Two of these form the body of a toy bull and give it its looks from the side; 100,000 are needed a year. Measured back and up from the floor under the front axle, 2 mm shafts cross at (0, 14) for the front wheels, (1.65, 34.9) for their pawls and (68.5, 78.5) for the rear legs, and a syringe holder turns at (8.5, 79.5) on a tab of 4.8 x 2.5 mm. A cross plate, 16 mm high and 2.5 thick, slides in at (33.2, 92), leaning 81 degrees from level, then drops 5 mm to lock; a rump plate's tab, 5 x 2.5 mm, is held at (76, 95), sloping 35 degrees down to the rear. The wheel can drag backward at the floor with 4 N, and the outline may reach 150 mm up and 85 mm forward.

Every interface is a hole or slot through a flat piece, and the rest is silhouette, so this is laser-cut from 2.5 mm plywood and left bare. It is the same from either side but for the muzzle line, which is scored 0.3 mm deep. With two identical plates the right one would have that line on its inner face, and the bull would show it only from the left. Half of the plates, 50,000 a year, are therefore cut mirrored, with the line still scored on the upper face, and each bull takes one of either hand, lines outward. The program builds the left plate, or the right one with SIDE set to 1; the holes and slots go straight through, so both fit the same pieces.

The shafts run in 2.2 mm holes. The tab measures 5.4 mm over its corners, so it turns in a round 5.8 mm hole. The cross plate's slot is 16.3 x 2.8 mm, because that plate must slide; the rump tab's slot is 0.08 mm under the tab each way, because that one must grip.

The front leg is the weak place. About 30 mm above the floor it is some 5.4 mm wide, and 4 N x 30 mm on a 2.5 x 5.4 section gives about 10 MPa. That is well inside what plywood bears along the grain, but a sideways knock is another matter.

CAD program (CadQuery, mm):

```python
"""Side plate."""

import math
import cadquery as cq


def polar(length, angle, start=(0, 0)):
    return start[0] + length * math.cos(math.radians(angle)), start[1] + length * math.sin(math.radians(angle))


SHEET = 2.5  # bought as 2.4 to 2.6, and set to each batch as measured, so that the slots follow it
TIGHT = 0.08  # a fixed slot is so much under what it takes
SLOT = SHEET - TIGHT
SIDE_PLAY = 0.3  # between plies that turn or slide against each other
RUNNING_HOLE = 2.2
WHEEL_D = 28
FRONT_AXLE = (0, WHEEL_D / 2)
HIP = (68.5, 78.5)
PIVOT = (8.5, 79.5)
PAWL_DISTANCE = 21
FRONT_PAWL_ANGLE = 85.5
FRONT_PAWL = polar(PAWL_DISTANCE, FRONT_PAWL_ANGLE, FRONT_AXLE)
SIDE_OUTLINE = {
    "face and horns": [
        (-73.7, 111.8), (-70, 113.1), (-66, 114.8), (-63, 116.6), (-61.3, 118.4), (-60, 120.8), (-58, 122.3), (-55.9, 122.9),
        (-55.1, 123.9), (-55.8, 126), (-57.7, 130), (-58.8, 134), (-58.9, 137.3), (-58.4, 139.2), (-57.4, 139.9), (-56.3, 139),
        (-54.2, 135), (-52.2, 131), (-50.9, 128.8), (-49.5, 128.3), (-46, 129.3), (-42, 130.6), (-38.2, 131.8), (-36.7, 133.4),
        (-37.3, 135.7), (-39.6, 138.9), (-42.6, 141.4), (-44.1, 142.7), (-44.4, 144), (-43.3, 144.7), (-39, 143.8), (-35, 141.9),
        (-31.3, 138.9), (-28.8, 135.2), (-28.3, 132), (-28.8, 129), (-29.1, 126.8), (-28.6, 125.6)],
    "ear": [(-28.6, 125.6), (-24.5, 126), (-21, 125.2), (-17.8, 123.7), (-16.9, 122.3), (-17.9, 120.5), (-20.5, 118.3), (-23.8, 116.3)],
    "back, rump and belly": [
        (-23.8, 116.3), (-20, 115.7), (-15, 113.7), (-8, 110.9), (0, 108.3), (10, 106), (20, 104.5), (32, 103.5), (44, 103.3),
        (54, 103.7), (61, 104.1), (67, 103.5), (73, 101.5), (79, 97.8), (83, 92.6), (84.8, 86), (84.9, 80),
        (83, 72), (78.5, 66), (71, 62.2),  # behind the haunch
        (64, 60.7), (54, 59.6), (40, 58.9), (24, 59.2), (5.7, 60.3)],
    "back of the leg and hoof": [
        (5.7, 60.3), (5.5, 54), (5.7, 48), (5.9, 43), (5.3, 39), (4.9, 35), (4.8, 31), (5.3, 27), (5.9, 23), (5.8, 20.3),
        (4.7, 18), (4.2, 15), (4.1, 11.7), (2.9, 9.2), (0, 8.1), (-3.5, 8.1), (-6.7, 9.2), (-7.9, 10.9)],
    "front of the leg, chest and jaw": [
        (-7.9, 10.9), (-5.2, 13.1), (-2.6, 15.6), (-1.2, 18.5), (-1, 22), (-0.5, 26), (-0.6, 30), (-1.4, 34), (-2.4, 39),
        (-3.8, 43.5), (-5.4, 49), (-6.8, 53.3), (-9, 56), (-13, 59.8), (-16.5, 64), (-19.3, 69), (-22, 74.3), (-26, 79),
        (-31, 85), (-36, 91.7), (-41, 96.8), (-46.5, 101.2), (-49.8, 102.6), (-53, 102.1), (-57, 101.8), (-61, 102.3), (-63.8, 102.6)],
    "chin": [(-63.8, 102.6), (-65.5, 101.3), (-68.5, 100.7), (-71.5, 101.7), (-73.3, 103.9)],
    "lip": [(-73.3, 103.9), (-74.5, 105), (-75, 107.3), (-74.7, 109.4), (-74, 110.3)],
    "nose": [(-74, 110.3), (-73.7, 111.8)],
}
EYE = [(-48.9, 118.3), (-48, 119.8), (-46.6, 120.3), (-45.1, 119.3), (-44.3, 117.7), (-45.3, 116.8), (-47.7, 116.9)]
NOSTRIL = {
    "inner": [(-68.8, 106.6), (-68, 107.5), (-68, 108.8)],
    "outer": [(-68, 108.8), (-66.5, 108.9), (-65.3, 107.8), (-66, 106.2), (-67.6, 105.8), (-68.8, 106.6)],
}
MUZZLE_LINE = [(-63.8, 114.8), (-59.6, 110.3), (-58.2, 103)]
MUZZLE_LINE_WIDTH, MUZZLE_LINE_DEPTH = 0.6, 0.3  # scored, as a slit right through would leave the muzzle hanging on 0.7 to 0.8 mm of wood at each end
HOOK_SLOT_AT, HOOK_SLOT_ANGLE = (33.2, 92), 81
HOOK_HEIGHT = 16
HOOK_SLOT = (HOOK_HEIGHT + SIDE_PLAY, SHEET + SIDE_PLAY)
RUMP_AT = (76, 95)
RUMP_ANGLE = -35
TAB = 5  # width of the rump plate's tab
PIVOT_HOLE = 5.8
SIDE = -1  # left plate; 1 gives the right one, mirrored as it is cut, so that its muzzle line too faces outward


def outline_within(runs):
    """A closed outline along the runs, closed by a straight line if they don't meet."""
    runs = list(runs.values())
    outline = cq.Workplane("XY").moveTo(*runs[0][0])
    for run in runs:
        outline = outline.spline(run[1:], includeCurrent=True) if len(run) > 2 else outline.lineTo(*run[1])
    return outline.close()


def slot_at(position, angle, length, width):
    """A cutter for a slot right through the sheet."""
    return (
        cq.Workplane("XY", origin=(*position, 0))
        .transformed(rotate=(0, 0, angle))
        .rect(length, width)
        .extrude(SHEET)
    )


def arc_slot(points, width, depth):
    """A cutter for a round-ended groove along the arc through three points, down from the top of the sheet."""
    points = [cq.Vector(*point) for point in points]
    arc = cq.Edge.makeThreePointArc(*points)
    center, radius = arc.arcCenter(), arc.radius()
    outer = [center + (point - center) * ((radius + width / 2) / radius) for point in points]
    inner = [center + (point - center) * ((radius - width / 2) / radius) for point in points]
    return (
        cq.Workplane("XY")
        .workplane(offset=SHEET - depth)
        .moveTo(outer[0].x, outer[0].y)
        .threePointArc(outer[1], outer[2])
        .tangentArcPoint(inner[2], relative=False)
        .threePointArc(inner[1], inner[0])
        .tangentArcPoint(outer[0], relative=False)
        .close()
        .extrude(depth)
    )


plate = (
    outline_within(SIDE_OUTLINE)
    .extrude(SHEET)
    .cut(outline_within(NOSTRIL).extrude(SHEET))
    .cut(cq.Workplane("XY").spline(EYE, periodic=True, makeWire=True).extrude(SHEET))
    .cut(cq.Workplane("XY").pushPoints([FRONT_AXLE, FRONT_PAWL, HIP]).circle(RUNNING_HOLE / 2).extrude(SHEET))
    .cut(cq.Workplane("XY").pushPoints([PIVOT]).circle(PIVOT_HOLE / 2).extrude(SHEET))
    .cut(slot_at(HOOK_SLOT_AT, HOOK_SLOT_ANGLE, *HOOK_SLOT))
    .cut(slot_at(RUMP_AT, RUMP_ANGLE, TAB - TIGHT, SLOT))
    .cut(arc_slot(MUZZLE_LINE, MUZZLE_LINE_WIDTH, MUZZLE_LINE_DEPTH))
)

result = plate if SIDE < 0 else plate.mirror("YZ")
```
